The round rod of a clamp cylinder would let its gripping head spin. This part stops that. Take the rod axis and the head's flat underside as datum, with z up into the head and y away from the guide slot.

What it meets:
- Body slot: 4.4 mm round, 3.6 mm mouth, centre at y = −12.95. The body's front face is 6.2 mm below the datum at rest and 16.2 mm with the rod out. An air fitting's recess cuts the slot from 28.3 mm below the datum at rest.
- Head: two M2 threads at x = −4, y = ±7.5. A keel, 17.2 x 7.2 mm with round ends and 1.52 mm high, is centred at x = −9.5, long side along y. Clips bear on its lower face.
- Rod: 5.96 mm, through the middle.

Torque is up to 292 N mm, and free play may turn the head 1° at most. Yearly need: 3,000.

A flat foot and one hanging leg make this a sheet part: stainless 304, 1.52 mm thick, laser cut and bent once. The thickness equals the keel's height, so the foot ends flush with the face that the clips use.

The leg is 3.7 mm wide. In the round slot it has 0.2 mm of play each side, which is 0.9° of turn, and the 3.6 mm mouth keeps it in. It hangs 22.7 mm below the foot. That leaves 8 mm engaged with the rod out, and 4 mm to the fitting's recess at rest.

The bend is the weak place, so the neck there is 4.6 mm wide. It tapers to leg width before the slot begins. At 292 N mm the slot pushes with 22.5 N, 15.4 mm below the foot's mid-plane, and twists the bend to about 122 MPa. That is about the shear yield of annealed 304, so this case must be tested.

A notch in the foot's edge fits the keel and locates the strip. Relief cuts beside the neck keep the bend from tearing.

The model, in CadQuery:

```python
"""Guide strip. The underside of the foot is z = 0, and the rod axis is its origin; the leg hangs in the guide slot."""

import math

import cadquery as cq

M2_CLEAR = 2.2
BODY_W = 17
BODY_D = 29.5
GUIDE_SLOT = (4.4, 1.8, 3.6)  # diameter, depth of its centre, mouth
SHEET = 1.52
BEND_R = SHEET
BEND_RISE = BEND_R + SHEET
FOOT_W, FOOT_FRONT, FOOT_R = 15.5, -12.8, 1
FOOT_BACK, FOOT_HOLE, FOOT_PLAY = 11.5, 6.4, 0.2  # the rod passes through the foot, and the carrier's keel locates it
LEG_W, LEG_L, LEG_TIP_R = 3.7, 22.7, 1.5
NECK_W, NECK_L, NECK_TAPER = 4.6, 2, 2
RELIEF_W, RELIEF_PAST = 1.6, 0.9
STRIP_SCREWS = [(-4, side * 7.5) for side in (-1, 1)]
LEG_Y = -BODY_D / 2 + GUIDE_SLOT[1]
LEG_BEND_Y = LEG_Y + SHEET / 2 + BEND_R
HEAD_INSET = 0.5  # carrier and pad are about flush with the mounting face; they end this far inside it, so that they pass a long bracket
CARRIER_X1 = BODY_W / 2 - HEAD_INSET
PAD_L = 35
PAD_X = CARRIER_X1 - PAD_L / 2
GUIDE_PITCH, POST_D = 10, 7.2


def make_foot():
    return (
        cq.Workplane("XY")
        .moveTo(0, (FOOT_FRONT + FOOT_BACK) / 2)
        .rect(FOOT_W, FOOT_BACK - FOOT_FRONT)
        .extrude(SHEET)
        .edges("|Z")
        .fillet(FOOT_R)
        .moveTo(0, LEG_BEND_Y - FOOT_W / 2)
        .rect(NECK_W + 2 * RELIEF_W, FOOT_W)
        .cutBlind(SHEET)
        .pushPoints([(side * (NECK_W + RELIEF_W) / 2, LEG_BEND_Y) for side in (-1, 1)])
        .slot2D(2 * RELIEF_PAST, RELIEF_W, 90)
        .cutBlind(SHEET)
        .pushPoints([(PAD_X, 0)])
        .slot2D(GUIDE_PITCH + POST_D + FOOT_PLAY, POST_D + FOOT_PLAY, 90)
        .cutBlind(SHEET)
        .pushPoints([(0, 0)])
        .circle(FOOT_HOLE / 2)
        .cutBlind(SHEET)
        .pushPoints(STRIP_SCREWS)
        .circle(M2_CLEAR / 2)
        .cutBlind(SHEET)
    )


def make_bend():
    diagonal = math.sqrt(0.5)
    return (
        cq.Workplane("YZ", origin=(0, LEG_BEND_Y, -BEND_R))
        .moveTo(0, BEND_RISE)
        .threePointArc((-BEND_RISE * diagonal, BEND_RISE * diagonal), (-BEND_RISE, 0))
        .lineTo(-BEND_R, 0)
        .threePointArc((-BEND_R * diagonal, BEND_R * diagonal), (0, BEND_R))
        .close()
        .extrude(NECK_W / 2, both=True)
    )


def make_leg():
    half = [(LEG_W / 2, -LEG_L), (LEG_W / 2, -NECK_L - NECK_TAPER), (NECK_W / 2, -NECK_L), (NECK_W / 2, -BEND_R)]
    return (
        cq.Workplane("XZ", origin=(0, LEG_Y, 0))
        .polyline(half + [(-x, z) for x, z in reversed(half)])
        .close()
        .extrude(SHEET / 2, both=True)
        .edges("|Y")
        .edges("<Z")
        .fillet(LEG_TIP_R)
    )


result = make_foot().union(make_bend()).union(make_leg())
```
